Closing the rear of a servo motor, this part supports the rear bearing, the position sensor and the connection box. Take the housing joint as z = 0, with minus toward the box. The housing offers a 91 mm register, 6.5 mm deep, a 3 mm dowel at (48.5, 0) and four M5 screws at (±46.5, ±20), whose heads lie on this part. A 35 × 11 mm bearing must float from z = –6.3 to 4.7 against a 60 N wave washer seated at –8; it carries up to 320 N. The box sits at –15 with a 70 mm opening, four M4 screws on a 79 mm circle, from 45°, that enter 8 mm, and a dowel at (0, –39.5). The sensor's 52.4 mm flange seats at –17, held by three M3 clamps on a 59 mm circle, from 30°. Seven leads pass at radius 30.5 mm, between 45° and 75°, in a silicone bush 5.2 mm wide and 10 mm long between its collars. Joints face water jets. Yearly need: 2,000.

Four neighbours have to be centred on one axis here: box and sensor from the back, housing and bearing from the front. A gravity die casting in A356 gives the ring-shaped hollow and the lugs; turning from both ends gives the fits.

The bearing seat is 35.009 to 35.025 mm, so the outer ring can slide as the shaft grows. Its hub is 45 mm across, which leaves 5 mm of wall. The web is 5 mm thick, too thin for box screws that enter 8 mm, so cast bosses stand behind their holes.

The lugs are 7 mm thick, spot-faced by 2 mm for the M5 heads. Behind them the neck shrinks to 92 mm, which just clears those heads. A 3 mm recess centres the sensor and still lets it turn for its zero. The leads pass through a 5 mm wide curved slot. O-ring grooves lie on the housing spigot and outside the screws of the box.

The model, in CadQuery:

```python
"""Rear shield."""

import math
import cadquery as cq

LEAD_IN = 0.5  # chamfer on bores and spigots
PRESS = 0.03  # interference of pressed seats
SLIP = 0.04  # clearance on diameter of the box spigot and of the sensor's recess
DRAFT = 1.5
CAST_R, FOOT_R = 2, 1.5  # inside corners of the castings
TAP_DRILL = {3: 2.5, 4: 3.3, 5: 4.2, 16: 14.5}
CLEAR = {3: 3.4, 4: 4.5, 5: 5.5}
DOWEL_D = 3
DOWEL_HOLE = 5
BOX_DEPTH = 30
BOX_PAD = 1
BOX_WALL = 3.5
BOX_FLOOR = BOX_DEPTH - BOX_PAD - BOX_WALL
BOX_SCREW = 4
BOX_SCREW_L = 12
BOX_SCREW_R = 39.5
BOX_SCREW_SEAT = BOX_FLOOR + 0.5
HOUSING_D = 100
RIB_ACROSS, RIB_W, RIB_R, RIB_ROOT_R = 103, 60, 3, 5
TIE_X = 46.5
TIE_Y = 20
TIE_SCREW = 5
TIE_SPOT_D = 9
TIE_SPOT_DEEP = 2
REGISTER_D = 91
JOINT_DOWEL = (48.5, 0)
SPIGOT_L, SPIGOT_BORE, SPIGOT_D = 6, 82, REGISTER_D - 0.1
RING_GROOVE_D = 88.7
RING_GROOVE_W = 2
REAR_LUG_T, REAR_NECK_L = 7, 15
REAR_NECK_D, REAR_WEB = 92, 5
BOX_SPIGOT_D, BOX_SPIGOT_L = 70, 5
BOX_GROOVE_D = 85
BOX_GROOVE_DEEP = 1.15
REAR_HUB_D, REAR_HUB_END, WAVE_SEAT, REAR_HOLE = 45, 5, -8, 28
REAR_BOSS_R, REAR_BOSS_OUT = 5, 1  # the bosses stand a little outside their holes
LEAD_SLOT_R, LEAD_SLOT_W, LEAD_SLOT_FROM, LEAD_SLOT_ARC = 30.5, 5, 45, 30
REAR_END = -REAR_NECK_L - BOX_SPIGOT_L
RESOLVER_D = 52.4
RESOLVER_RECESS = 3
CLAMP_R = 29.5
CLAMP_FROM = 30
CLAMP_SCREW = 3
REAR_BEARING = (15, 35, 11, 21.4)
FLOAT_FIT = 0.02
TAPER = math.tan(math.radians(DRAFT))


def polar(radius, angle):
    return radius * math.cos(math.radians(angle)), radius * math.sin(math.radians(angle))


def circle_of(radius, count, first=0):
    return [polar(radius, first + k * 360 / count) for k in range(count)]


TIES = [(sx * TIE_X, sy * TIE_Y) for sx, sy in ((1, 1), (-1, 1), (-1, -1), (1, -1))]
BOX_SCREWS = circle_of(BOX_SCREW_R, 4, 45)
BOX_DOWEL = (0, -BOX_SCREW_R)
CLAMPS = circle_of(CLAMP_R, 3, CLAMP_FROM)


def turned(points):
    """A solid of revolution about the axis, from (radius, z) points."""
    return cq.Workplane("XZ").polyline(points).close().revolve(360, (0, 0), (0, 1))


def tapped(size, thread, drilled):
    """A blind tapped hole that goes up from z = 0, with the drill's point."""
    r = TAP_DRILL[size] / 2
    return turned([(0, 0), (size / 2, 0), (size / 2, thread), (r, thread), (r, drilled), (0, drilled + 0.6 * r)])


def depths(engaged, pitch):
    """Tapped and drilled depth for a screw that goes in so far."""
    thread = math.ceil(2 * (engaged + 1.5 * pitch)) / 2
    return thread, thread + math.ceil(4 * pitch) / 2


BOX_TAP = depths(BOX_SCREW_L - (BOX_DEPTH - BOX_SCREW_SEAT), 0.7)


def housing_outline(across=RIB_ACROSS):
    """A round with a flat rib on each side."""
    return (
        cq.Sketch()
        .circle(HOUSING_D / 2)
        .rect(across, RIB_W)
        .clean()
        .vertices("not (>X or <X)")
        .fillet(RIB_ROOT_R)
        .reset()
        .vertices(">X or <X")
        .fillet(RIB_R)
        .reset()
    )


def spigot():
    """Outline of the shield's spigot from the joint face to its tip, with the O-ring's groove."""
    r, groove, a, b = SPIGOT_D / 2, RING_GROOVE_D / 2, (SPIGOT_L - RING_GROOVE_W) / 2, (SPIGOT_L + RING_GROOVE_W) / 2
    return [(r, 0), (r, a), (groove, a), (groove, b), (r, b), (r, SPIGOT_L - LEAD_IN), (r - LEAD_IN, SPIGOT_L)]


def rear_room():
    """The ring-shaped room in the rear shield, between wall and bearing hub."""
    top, floor = SPIGOT_L, REAR_WEB - REAR_NECK_L
    wall = [(SPIGOT_BORE / 2 - (SPIGOT_L - z) * TAPER, z) for z in (top, floor)]
    hub = [(REAR_HUB_D / 2 + (REAR_HUB_END - z) * TAPER, z) for z in (floor, REAR_HUB_END)]
    room = turned([*wall, *hub, (0, REAR_HUB_END), (0, top)]).faces("<Z").edges().fillet(CAST_R)

    boss_top = -0.5
    boss = cq.Solid.makeCone(REAR_BOSS_R + 0.5, REAR_BOSS_R, boss_top - floor)
    out = 1 + REAR_BOSS_OUT / BOX_SCREW_R
    bosses = (
        cq.Workplane("XY", origin=(0, 0, floor))
        .pushPoints([(x * out, y * out) for x, y in (*BOX_SCREWS, BOX_DOWEL)])
        .eachpoint(lambda loc: boss.moved(loc), True)
    )

    def meets_wall(edge):
        """The bosses' sides run into the wall in free curves, their tops in wide arcs."""
        if edge.geomType() == "CIRCLE":
            return abs(edge.Center().z - boss_top) < 1e-3 and edge.radius() > 2 * REAR_BOSS_R
        return edge.geomType() != "LINE"

    return room.cut(bosses).edges().filter(meets_wall).fillet(FOOT_R)


def lead_slot(width, length):
    inner, outer = LEAD_SLOT_R - width / 2, LEAD_SLOT_R + width / 2
    first, middle, last = [LEAD_SLOT_FROM + k * LEAD_SLOT_ARC / 2 for k in range(3)]
    return (
        cq.Workplane("XY", origin=(0, 0, REAR_END))
        .moveTo(*polar(inner, first))
        .threePointArc(polar(inner, middle), polar(inner, last))
        .tangentArcPoint(polar(outer, last), relative=False)
        .threePointArc(polar(outer, middle), polar(outer, first))
        .tangentArcPoint(polar(inner, first), relative=False)
        .close()
        .extrude(length)
    )


neck, pilot, recess, bore = REAR_NECK_D / 2, (BOX_SPIGOT_D - SLIP) / 2, (RESOLVER_D + SLIP) / 2, (REAR_BEARING[1] + FLOAT_FIT) / 2

shield = cq.Workplane("XY").placeSketch(housing_outline()).extrude(-REAR_LUG_T, taper=-DRAFT)
shield = shield.union(
    turned([(0, REAR_END), (pilot - LEAD_IN, REAR_END), (pilot, REAR_END + LEAD_IN), (pilot, -REAR_NECK_L), (neck - LEAD_IN, -REAR_NECK_L), (neck, LEAD_IN - REAR_NECK_L),
            (neck, 0), *spigot(), (0, SPIGOT_L)])
)
shield = shield.cut(rear_room())
shield = shield.cut(
    turned([(0, REAR_END), (recess + LEAD_IN, REAR_END), (recess, REAR_END + LEAD_IN), (recess, REAR_END + RESOLVER_RECESS), (REAR_HOLE / 2, REAR_END + RESOLVER_RECESS),
            (REAR_HOLE / 2, WAVE_SEAT), (bore, WAVE_SEAT), (bore, REAR_HUB_END - LEAD_IN), (bore + LEAD_IN, REAR_HUB_END), (0, REAR_HUB_END)])
)
shield = shield.cut(lead_slot(LEAD_SLOT_W, BOX_SPIGOT_L + REAR_WEB))

joint = cq.Workplane("XY")
box_face = cq.Workplane("XY", origin=(0, 0, -REAR_NECK_L))
spot_face = cq.Workplane("XY", origin=(0, 0, TIE_SPOT_DEEP - REAR_LUG_T))

shield = shield.cut(box_face.circle(BOX_GROOVE_D / 2 + RING_GROOVE_W).circle(BOX_GROOVE_D / 2).extrude(BOX_GROOVE_DEEP))
shield = shield.cut(joint.pushPoints(TIES).circle(CLEAR[TIE_SCREW] / 2).extrude(-REAR_LUG_T))
shield = shield.cut(spot_face.pushPoints(TIES).circle(TIE_SPOT_D / 2).extrude(-TIE_SPOT_DEEP))
shield = shield.cut(joint.pushPoints(CLAMPS).circle(CLAMP_SCREW / 2).extrude(REAR_END))
for x, y in BOX_SCREWS:
    shield = shield.cut(tapped(BOX_SCREW, *BOX_TAP).translate((x, y, -REAR_NECK_L)))
shield = shield.cut(box_face.pushPoints([BOX_DOWEL]).circle((DOWEL_D - PRESS) / 2).extrude(DOWEL_HOLE))
shield = shield.cut(joint.pushPoints([JOINT_DOWEL]).circle((DOWEL_D - PRESS) / 2).extrude(-DOWEL_HOLE))

result = shield
```
